- Carries a robot mower's wheel and drives it: 3 N m peak, 42 N across the hub, 28 rpm, outdoors.
- Datum: the main bearing's outboard face, z 0, positive toward the wheel.
- Bearing inner ring: 15 mm bore, 17.9 mm outside, z −5 to 0. It must stay tight without losing the bearing's clearance.
- Case opening round the shaft: 18 mm, up to z 2.
- Steel core on the axis: 8 mm, running from below up to z 31.5, with a 7.2 mm neck at z 10.5–13.5.
- Output gear, below the bearing: socket with eight splines, 14.6 mm over, 12 mm at the root, 2.2 mm wide, from z −14.7.
- Wheel hub from z 2.5, 21 mm long: bore 13.4 mm, four crossed slots 17.5 mm across, about 3 mm wide. It must pass over the thread.
- Cap nut: right-hand thread 13.2 mm, pitch 3 mm.
- Quantity: 60,000 a year.

Ribs, splines and a coarse thread on one shaft would be slow to cut, so I mould them in PA6-GF30 over the steel core. The plastic flows into the core's neck and cannot creep off. Torque is modest for it: at the 12 mm spline root, over an 8 mm core, 3 N m gives about 11 MPa of shear.

Four ribs drive the hub's slots. Between them, four fine crush ribs reach 13.6 mm and take up the play in the 13.4 mm bore; their last 2 mm taper as a lead-in.

Nylon swells in wet grass. A plain press fit would then squeeze the bearing, so the journal has eight crush ribs, 15.08 mm over their crests, which give instead. The 17.5 mm collar seats on the inner ring and leaves 0.25 mm in the case opening. The splines narrow slightly downward, so one slide forms them and the journal without a seam.

CAD program (CadQuery, mm):

```python
"""Wheel shaft. Its origin lies on the collar's face, which seats on the main bearing."""

from math import asin, cos, pi, radians, sin, sqrt, tan
import cadquery as cq

WALL = 2
RIB = 1.2
PIN_DRAFT = 0.55
LEAD_IN = 0.4
FIT_RIB_CREST, FIT_RIB_H = 0.2, 0.15  # crush ribs under a pressed-on ring, with flanks of 45 degrees
MAIN_BEARING_BORE, MAIN_BEARING_WIDTH, MAIN_BEARING_Z = 15, 5, 30.5  # 6802-2RS C3
TAIL_BEARING_BORE = 6  # 686-2RS
JOURNAL_D, JOURNAL_RIBS = MAIN_BEARING_BORE + 0.08, 8  # over crush ribs, which give as the nylon swells, so that the bearing keeps its clearance
TAIL_JOURNAL_D = TAIL_BEARING_BORE - 0.01  # slides into its bearing by hand as the case is closed
COLLAR_Z = MAIN_BEARING_Z + MAIN_BEARING_WIDTH
SHANK_D, SEAT_D, COLLAR_TOP, SEAT_TOP, TIP_Z = 11.5, 17.5, 38, 59.5, 70
SEAT_RIBS, SEAT_RIB_ROOT, SEAT_RIB_TIP = 4, 3.6, 2.8
CRUSH_RIB_D, CRUSH_RIB_FLANK, CRUSH_RIB_LEAD = 13.6, 48, 2  # they grip a hub of 13.4 bore, which passes the thread
THREAD_D, THREAD_PITCH, THREAD_CREST, THREAD_FOOT, THREAD_Z = 13.2, 3, 0.6, 1.8, 61
SPLINES = 8
SPLINE_D = 14.6
SPLINE_ROOT_D = 12
SPLINE_WIDTH = 2.2
SPLINE_Z = 21.2
CORE_D, CORE_END, CORE_SHOULDER, CORE_TOP, CORE_CHAMFER = 8, 10.7, 15.9, 67, 0.5
CORE_ANCHOR = (7.2, 46, 49)
CLIP_GROOVE_D = 7
CLIP_GROOVE_WIDTH = 0.95
CLIP_TOP = 18.5


def slope(height, angle):
    return height * tan(radians(angle))


def half_section(*points):
    """A section (radius, level) to be revolved about Z."""
    return cq.Workplane("XZ").polyline(points).close()


def turned(*points):
    """A half section revolved about Z."""
    return half_section(*points).revolve(360, (0, 0, 0), (0, 1, 0))


def ribs_around(bottom, top, radius, count, first_angle, *points):
    """Upright ribs about Z; their outline's points are counted from the given radius, with x outward."""
    outline = cq.Wire.makePolygon([cq.Vector(x, y, 0) for x, y in points], close=True)
    return (
        cq.Workplane("XY", origin=(0, 0, bottom))
        .polarArray(radius, first_angle, 360, count)
        .eachpoint(lambda loc: outline.moved(loc), True)
        .extrude(top - bottom)
    )


def ribbed_seat(d, end_d, bottom, top, count):
    """A round seat with a straight knurl of crush ribs, whose crests lie on d; its lower end leads in from end_d."""
    ribs = (
        cq.Workplane("XY", origin=(0, 0, bottom))
        .polarArray((d + FIT_RIB_CREST) / 2 - RIB / sqrt(2), 0, 360, count)
        .polygon(4, RIB * sqrt(2))
        .extrude(top - bottom)
    )
    return (
        cq.Workplane("XY", origin=(0, 0, bottom))
        .circle(d / 2 - FIT_RIB_H)
        .extrude(top - bottom)
        .union(ribs)
        .intersect(turned((0, bottom), (end_d / 2, bottom), (d / 2, bottom + LEAD_IN), (d / 2, top), (0, top)))
    )


def spline_outline(z, size):
    """The splines' closed outline at a level, grown by size."""
    half_width, root_r, tip_r = SPLINE_WIDTH / 2 + size, SPLINE_ROOT_D / 2 + size, SPLINE_D / 2 + size
    root_a, tip_a, pitch = asin(half_width / root_r), asin(half_width / tip_r), 2 * pi / SPLINES

    def polar(r, angle):
        return r * cos(angle), r * sin(angle)

    outline = cq.Workplane("XY", origin=(0, 0, z)).moveTo(*polar(root_r, -root_a))
    for k in range(SPLINES):
        a = k * pitch
        outline = (
            outline.lineTo(*polar(tip_r, a - tip_a))
            .threePointArc(polar(tip_r, a), polar(tip_r, a + tip_a))
            .lineTo(*polar(root_r, a + root_a))
            .threePointArc(polar(root_r, a + pitch / 2), polar(root_r, a + pitch - root_a))
        )
    return outline.close().val()


def splines(bottom, grow):
    """Straight-sided splines from the main bearing's journal down to a level; they narrow downward."""
    top = MAIN_BEARING_Z + LEAD_IN
    outlines = [spline_outline(z, grow - slope(top - z, PIN_DRAFT)) for z in (top, bottom)]
    return cq.Workplane(obj=cq.Solid.makeLoft(outlines, True))


def make_shaft_core():
    r, journal_r, groove_r, groove_z = CORE_D / 2, TAIL_JOURNAL_D / 2, CLIP_GROOVE_D / 2, CLIP_TOP - CLIP_GROOVE_WIDTH
    anchor_d, anchor_z, anchor_top = CORE_ANCHOR
    return turned((0, CORE_TOP), (r - CORE_CHAMFER, CORE_TOP), (r, CORE_TOP - CORE_CHAMFER), (r, anchor_top), (anchor_d / 2, anchor_top), (anchor_d / 2, anchor_z), (r, anchor_z),
                  (r, CLIP_TOP), (groove_r, CLIP_TOP), (groove_r, groove_z), (r, groove_z), (r, CORE_SHOULDER), (journal_r, CORE_SHOULDER),
                  (journal_r, CORE_END + CORE_CHAMFER), (journal_r - CORE_CHAMFER, CORE_END), (0, CORE_END))


def wheel_thread():
    """The coarse right-hand ridge for the wheel's cap nut; it runs out at both ends."""
    root, crest, start = SHANK_D / 2 - 0.2, THREAD_D / 2, THREAD_Z - THREAD_PITCH
    helix = cq.Wire.makeHelix(THREAD_PITCH, THREAD_PITCH, crest, center=cq.Vector(0, 0, start))
    turn = half_section(
        (root, start - THREAD_FOOT / 2), (crest, start - THREAD_CREST / 2), (crest, start + THREAD_CREST / 2), (root, start + THREAD_FOOT / 2)
    ).sweep(helix, isFrenet=True)
    ridge = turn.translate((0, 0, THREAD_PITCH))
    for k in range(2, 4):
        ridge = ridge.union(turn.translate((0, 0, k * THREAD_PITCH)))
    return ridge.intersect(
        turned((0, THREAD_Z), (root - 0.1, THREAD_Z), (crest + 0.2, THREAD_Z + 1), (crest + 0.2, TIP_Z - 1.8), (root - 0.1, TIP_Z - 0.5), (0, TIP_Z - 0.5))
    )


def shaft_form():
    """The wheel shaft's outside. Levels here and in the sizes above count from a zero 35.5 mm below the collar's face."""
    shank_r, seat_r, crush_r = SHANK_D / 2, SEAT_D / 2, CRUSH_RIB_D / 2
    journal_z = MAIN_BEARING_Z + LEAD_IN
    crush_ribs = ribs_around(
        COLLAR_Z + 1, SEAT_TOP, crush_r, SEAT_RIBS, 180 / SEAT_RIBS,
        (0, 0), (-WALL, slope(WALL, CRUSH_RIB_FLANK)), (-WALL, -slope(WALL, CRUSH_RIB_FLANK)),
    ).intersect(
        turned((0, COLLAR_Z), (crush_r + 0.1, COLLAR_Z), (crush_r + 0.1, SEAT_TOP - CRUSH_RIB_LEAD), (shank_r - 0.1, SEAT_TOP), (0, SEAT_TOP))
    )
    # Wheel seat: four driving ribs, and fine crush ribs between them
    driving_ribs = ribs_around(
        COLLAR_Z + 1, TIP_Z + 1, shank_r - 1, SEAT_RIBS, 0,
        (0, -SEAT_RIB_ROOT / 2), (seat_r - shank_r + 1.2, -SEAT_RIB_TIP / 2), (seat_r - shank_r + 1.2, SEAT_RIB_TIP / 2), (0, SEAT_RIB_ROOT / 2),
    ).intersect(
        turned((0, COLLAR_Z), (seat_r, COLLAR_Z), (seat_r, SEAT_TOP - 0.2), (0, SEAT_TOP + 0.6))
    )
    # Journal of the 6802 bearing, collar, shank and tip
    journal = ribbed_seat(JOURNAL_D, SPLINE_D, journal_z, COLLAR_Z, JOURNAL_RIBS)
    shank = turned((0, COLLAR_Z), (seat_r, COLLAR_Z), (seat_r, COLLAR_TOP - 0.3),
                   (shank_r, COLLAR_TOP), (shank_r, TIP_Z - 0.6), (shank_r - 0.4, TIP_Z - 0.2), (0, TIP_Z))
    return (
        shank.union(driving_ribs)
        .union(journal)
        .union(crush_ribs)
        .union(wheel_thread())
        .union(splines(SPLINE_Z, 0))
    )


result = shaft_form().cut(make_shaft_core()).translate((0, 0, -COLLAR_Z))
```
